Between the body of a laser welding head and its nozzle sits this tube. Beam and shielding gas pass down through it, and it also clamps the filler wire's bracket.

Datum: the head's lower face.

- Screws into an M18×1 thread, 9.5 mm deep.
- Clamps a plate 8 mm thick, with an 18.5 mm hole, against the head.
- Holds a nozzle with an M14×1 thread, whose thin lock nut, 18 across flats, bears 50 mm below the datum. The nozzle reaches 10 mm in and is adjusted by 3 each way.
- The beam with its swing is 9.7 mm wide at 8 above the datum and 7.5 at 50 below.
- Tightened and loosened with a spanner.
- Spatter and heat from the weld; light.
- 300 a year.

Apart from its spanner flats this part is round about the beam, so it is turned from 6061 bar and threaded at both ends in line. Aluminium keeps the head light.

The upper thread stands 16 mm above the shoulder. After the 8 mm plate, 8 mm enter the head, short of the hole's 9.5, so the shoulder clamps the plate before the thread runs out. The shoulder is 24 mm across, wide enough to cover the plate's 18.5 mm hole.

The bore is 13 mm, opening to 13.5 at the top. That clears the swinging beam by more than 1.5 mm a side.

The nozzle's thread is 15 mm deep, 2 more than the nozzle needs when screwed fully in; fully out, 7 mm still hold. Two flats, 22 across, take the spanner. The lower end tapers to 18 mm, the width across the lock nut's flats; a standard thin M14 nut is wider, at 21.

CAD program (CadQuery, mm):

```python
"""Barrel. z = 0 is the shoulder under the plate, 8 below the head's lower face; z points up into the head."""

import cadquery as cq

barrel_long = 42
barrel_bore = 13.5
nozzle_thread = 14

# (diameter, z)
barrel_profile = [(barrel_bore, 16), (16.6, 16), (18, 15.3), (18, 2.5), (16.4, 2.5), (16.4, 0), (24, 0), (24, -38), (18, -barrel_long), (nozzle_thread, -barrel_long), (nozzle_thread, 15 - barrel_long),
                  (nozzle_thread - 1, 15 - barrel_long), (nozzle_thread - 1, 4)]

barrel = (
    cq.Workplane("XZ")
    .polyline([(d / 2, z) for d, z in barrel_profile])
    .close()
    .revolve(360, (0, 0), (0, 1))
)

# spanner flats, 22 across, from z = -16 to -6
spanner_flats = (
    cq.Workplane("XY", origin=(0, 0, -16))
    .pushPoints([(0, 22 / 2 + 1), (0, -22 / 2 - 1)])
    .rect(24, 2)
    .extrude(10)
)

result = barrel.cut(spanner_flats)
```
